A grease-packed shaft coupling sits between a crawler's tractor and its wheel housing. A rubber V-ring turns with the tractor's side, and its lip rubs on the housing. The housing's wall is 5 mm 6061 plate, too soft to be rubbed on in gritty water. Give the lip something better to run on.

All sizes are about the shaft's axis. The lip touches between diameters of 37 and 42.5. The housing may sit 0.5 mm out of line with the shaft. A bronze bush fills a 20 mm hole in the wall and ends flush with its outside. The running surface must lie in the plane of that outside, which sets the V-ring's squeeze. The wall may be recessed by up to 1 mm, out to a diameter of 55. Speed is about 47 rpm. Quantity: 60 a year.

The lip needs a hard, smooth, rustproof surface, and the load on it is tiny. Bright-rolled 304 sheet has that surface as delivered, so a flat ring cut by laser needs no turning or grinding. It is tumbled to take off the burr.

The ring is 0.5 mm thick. Bonded into a recess of the same depth, it lies flush with the wall and leaves 4.5 mm of plate behind it.

With the housing 0.5 mm out of line, the lip sweeps diameters from 36 to 43.5. The ring reaches from 30 to 48, so the lip keeps at least 2.2 mm from the outer edge and 3 from the inner one. The 30 mm bore also leaves a land of nearly 5 mm of plate round the bush, so the bush's seat stays whole.

CAD program (CadQuery, mm):

```python
"""Seal face."""

import cadquery as cq

SEAL_FACE = (30, 48)
SEAL_FACE_T = 0.5

bore, d = SEAL_FACE

result = cq.Workplane("XY").circle(d / 2).circle(bore / 2).extrude(SEAL_FACE_T)
```
